- Takes metered rice and shoots it with air down a tube of 14 mm bore, without blowing back into the meter.
- Datum: the middle of the tube's swing axis; x along it, y rearward, z up.
- Seed falls from a mouth 33 × 19.6 mm at (0, −10, 59.5).
- Fan: 43 mm body, outlet at (0, −50, 35), blowing rearward at 800 Pa; screw ears 53 mm apart.
- The 16 mm tube sits in a plug, 24 mm across and 27 mm long, and swings from down to forward.
- Servo, 22.8 × 12.2 mm, on the axis: ears bear at x = 22.1, holes at y = −19.2 and 8.6.
- A return spring on the −x side pushes 3 N, 26 mm forward of the axis.
- Room: x ±42, y −132.5 to 18.5, z above −15. Screws enter the back wall at (±12, 20).
- 150 a year.

To avoid blowback, the air must pull the seed along. The funnel ends in a 14 mm spout, and air leaves through a ring round it, 15.6 mm inside and 18.2 mm outside. At 800 Pa that is 36 m/s through 69 mm², or about 16 m/s in the tube's 154 mm². The suction at the spout is to be tested.

Funnel, air chamber and ring lie one inside the other, which no mould or cutter reaches in one piece. PA12 powder printing does, and the powder runs out through the open mouths.

The same piece holds everything that must stay in line with the swing axis: a sleeve 24.4 mm in bore for the plug, the servo's seat, and a lug with a groove for the spring's leg. The sleeve is cut away from below to the front, for the tube's swing. An 18 mm channel takes the folded tube.

Struts reach the back wall, two of them for the screws. A hole there gives access to the plug.

The model, in CadQuery:

```python
"""Duct. An ejector. At 800 Pa the fan blows 36 m/s through the ring round the seed spout, which is meant to draw air and seed out of the spout, and 16 m/s down the tube.
The spout is as wide as the tube. Below it are the swivel's sleeve and the folded tube's tunnel."""

import cadquery as cq

M3_CLEAR = 3.4
TAP_D = 2.9
TAP_PILOT = 2.3
SKIN = 1.5  # wall of the housing, and of the tunnel here
JOINT = -245  # top of the housing, on the same scale of heights as WHEEL_AT and FOLD_AT; the swing axis lies at FOLD_AT
OUTLET_AT = (-3.5, 32)
HOUSING_H = 156
HOUSING_FRONT = -92
HOUSING_BACK = 62
TUNNEL_W = 18
WHEEL_AT = (2.5, OUTLET_AT[1], -287)
WHEEL_W = 18.8
WHEEL_PLAY = 0.4
CHAMBER = WHEEL_W / 2 + WHEEL_PLAY
METER_BOTTOM = -38
METER_MOUTH = (-19, 14)
FOLD_AT = (0, 42, -384.5)
GUIDE_D = 16
GUIDE_BORE = 14
SWIVEL_D, SWIVEL_L, SLEEVE_WALL, SWIVEL_PLAY = 24, 27, 2, 0.2
FOLD_WIRE = 1
FOLD_COIL = 16
FOLD_SPRING_X = -15.5
FOLD_ANCHOR = 26
SPOUT_BORE, SPOUT_LIP, SPOUT_TIP, NOZZLE_D, PLENUM_D, PLENUM_Z = GUIDE_BORE, 0.8, 19, 18.2, 32, (27, 38)
FAN_AT = (0, -50, 35)
FAN_D = 43
FAN_BORE = 40.4
FAN_SOCKET = 10
FAN_EARS = 53
DUCT_SCREWS, DUCT_FEET = [(-12, 20), (12, 20)], (0, 39)
SERVO_L = 22.8
SERVO_W = 12.2
SERVO_AXIS = 6.1
SERVO_UP = 6.8
SERVO_COLLAR = 11.6
SERVO_COLLAR_H = 4
SERVO_EAR_T = 2.5
SERVO_EARS = (-19.2, 8.6)
SERVO_X = SWIVEL_L / 2 + 0.3 + SERVO_COLLAR_H + SERVO_UP  # underside of its ears


def rod(d, start, end):
    """A round boss or hole from one point to another."""
    start = cq.Vector(*start)
    way = cq.Vector(*end) - start
    return cq.Workplane(obj=cq.Solid.makeCylinder(d / 2, way.Length, start, way))


def block(xs, ys, zs):
    """A square block or pocket between pairs of faces."""
    size = [abs(b - a) for a, b in (xs, ys, zs)]
    return cq.Workplane("XY").box(*size).translate((sum(xs) / 2, sum(ys) / 2, sum(zs) / 2))


def turned(points):
    """A profile of (radius, z) revolved about z."""
    return cq.Workplane("XZ").polyline(points).close().revolve(360, (0, 0, 0), (0, 1, 0))


def section(plane, origin, xs, ys, radius):
    """A rounded rectangle, as a section for a loft."""
    wire = (
        cq.Workplane(plane, origin=origin)
        .moveTo(sum(xs) / 2, sum(ys) / 2)
        .rect(abs(xs[1] - xs[0]), abs(ys[1] - ys[0]))
        .val()
    )
    face = cq.Face.makeFromWires(wire)
    return face.fillet2D(radius, face.Vertices()).outerWire()


def loft(sections):
    """A ruled solid through the sections."""
    return cq.Workplane(obj=cq.Solid.makeLoft(sections, True))


HOUSING_INSIDE = HOUSING_BACK - SKIN
TUNNEL_Z = FOLD_AT[2] - JOINT


def tunnel(width, front, length):
    """The arch in which the folded tube lies, open at the bottom."""
    bottom = SKIN + 0.4 - HOUSING_H - TUNNEL_Z
    return (
        cq.Workplane("XZ", origin=(0, front, 0))
        .moveTo(-width / 2, bottom)
        .lineTo(-width / 2, 0)
        .threePointArc((0, width / 2), (width / 2, 0))
        .lineTo(width / 2, bottom)
        .close()
        .extrude(-length)
    )


ANCHOR = (FOLD_SPRING_X - FOLD_WIRE / 2, -FOLD_ANCHOR, -(FOLD_COIL + FOLD_WIRE + TAP_D) / 2)  # the screw on which the fold spring's leg bears


def duct_sections(wall):
    """Sections of the seed funnel, whose mouth the meter covers, and of the air way from the fan, with so much wall round them."""
    top, (_, y, z) = WHEEL_AT[2] + METER_BOTTOM - 0.3 - FOLD_AT[2], FAN_AT
    throat, wide, deep, middle = SPOUT_BORE / 2 + wall, (METER_MOUTH[1] - METER_MOUTH[0]) / 2 + 0.5 + wall, CHAMBER + 0.5 + wall, WHEEL_AT[1] - FOLD_AT[1]
    funnel = [
        section("XY", (0, 0, PLENUM_Z[0]), (-throat, throat), (-throat, throat), throat - 0.2),
        section("XY", (0, 0, top), (-wide, wide), (middle - deep, middle + deep), 1.5 + wall),
    ]
    r = FAN_BORE / 2 + wall
    air = [
        section("XZ", (0, y, z), (-r, r), (-r, r), r - 0.5),
        section("XZ", (0, wall - 9, z), (-11 - wall, 11 + wall), (-8 - wall, 2 + wall), 3 + wall),
    ]
    return funnel, air


(low, high), (_, y, z), half, r = PLENUM_Z, FAN_AT, SWIVEL_L / 2 + 0.3, SWIVEL_D / 2 + SWIVEL_PLAY
outside, inside = duct_sections(SKIN + 0.3), duct_sections(0)
nozzle = [(GUIDE_BORE / 2, 0), (GUIDE_BORE / 2, r + 1), (NOZZLE_D / 2, SPOUT_TIP), (NOZZLE_D / 2 + 2, SPOUT_TIP + 4), (PLENUM_D / 2, low), (PLENUM_D / 2, high)]
seat, back, slot = SERVO_X - SERVO_EAR_T, HOUSING_INSIDE - FOLD_AT[1], GUIDE_D / 2 + 0.3
mouth = HOUSING_FRONT + SKIN + 0.3 - FOLD_AT[1]

duct = tunnel(TUNNEL_W + 2 * SKIN, mouth, -6 - mouth).cut(tunnel(TUNNEL_W, mouth, -6 - mouth))

lug = ANCHOR[1] - 4, ANCHOR[1] + 4
duct = (
    duct.union(block((ANCHOR[0], -TUNNEL_W / 2), lug, (ANCHOR[2] - 4, ANCHOR[2] + 6)))  # the fold spring's leg lies in its groove
    .cut(block((ANCHOR[0], ANCHOR[0] + FOLD_WIRE), lug, (ANCHOR[2] + TAP_D / 2, ANCHOR[2] + TAP_D / 2 + FOLD_WIRE + 0.2)))
    .cut(rod(TAP_PILOT, ANCHOR, (-TUNNEL_W / 2, *ANCHOR[1:])))
)

duct = duct.union(turned([(0, 0), *[(u + 2, v) for u, v in nozzle], (PLENUM_D / 2 + 2, high + SKIN), (0, high + SKIN)]))
for sections in reversed(outside):
    duct = duct.union(loft(sections))

duct = duct.union(rod(FAN_D + 3.6, (0, y + 2, z), (0, y - FAN_SOCKET, z)))
for s in (-1, 1):
    ear = (s * FAN_EARS / 2, y + 2, z), (s * FAN_EARS / 2, y - FAN_SOCKET, z)
    duct = duct.union(rod(8, *ear)).cut(rod(TAP_PILOT, *ear))

duct = duct.union(rod(SWIVEL_D + 2 * SLEEVE_WALL, (-half, 0, 0), (half + SLEEVE_WALL, 0, 0)))
duct = duct.union(block((half, seat), (SERVO_EARS[0] - 3.5, SERVO_EARS[1] + 3.5), (-SERVO_W / 2 - 2, SERVO_W / 2 + 2)))
for u, v in DUCT_SCREWS:
    duct = (
        duct.union(rod(7, (u, 0, v), (u, back, v)))
        .union(block((u - 1, u + 1), (0, back - 8), (0, v)))
        .cut(rod(TAP_PILOT, (u, back - 9.5, v), (u, back, v)))
    )
for v in DUCT_FEET:
    duct = duct.union(rod(7, (0, 0, v), (0, back, v)))

duct = duct.cut(turned([(0, 0), *nozzle, (0, high)])).cut(loft(inside[1]))
duct = (
    duct.union(turned([(0, SPOUT_TIP), (SPOUT_BORE / 2 + SPOUT_LIP, SPOUT_TIP), (SPOUT_BORE / 2 + 1.2, low + 0.5), (0, low + 0.5)]))
    .union(loft(duct_sections(1.2)[0]))
    .cut(rod(SPOUT_BORE, (0, 0, SPOUT_TIP), (0, 0, low)))
    .cut(loft(inside[0]))
)

duct = (
    duct.cut(rod(FAN_D + 0.4, (0, y, z), (0, y - FAN_SOCKET, z)))
    .cut(rod(2 * r, (-half, 0, 0), (half, 0, 0)))
    .cut(rod(M3_CLEAR, (0, 0, 0), (0, back, 0)))  # the way to the tube's screw
)

# the tube swings from straight down to straight ahead
swing = (
    cq.Workplane("YZ")
    .polyline([(GUIDE_D / 2, 0), (0, GUIDE_D / 2), (-20, GUIDE_D / 2), (-20, -20), (GUIDE_D / 2, -20)])
    .close()
    .extrude(slot, both=True)
)
duct = (
    duct.cut(swing)
    .cut(block((SERVO_X - SERVO_UP - 0.3, seat), (SERVO_AXIS - SERVO_L - 0.25, SERVO_AXIS + 0.25), (-SERVO_W / 2 - 0.25, SERVO_W / 2 + 0.25)))
    .cut(block((half - 1, seat), (-10, 0), (-3.2, 3.2)))
    .cut(rod(SERVO_COLLAR + 0.4, (half, 0, 0), (seat, 0, 0)))
)
for u in SERVO_EARS:
    duct = duct.cut(rod(1.5, (seat - 6.5, u, 0), (seat, u, 0)))

result = duct
```
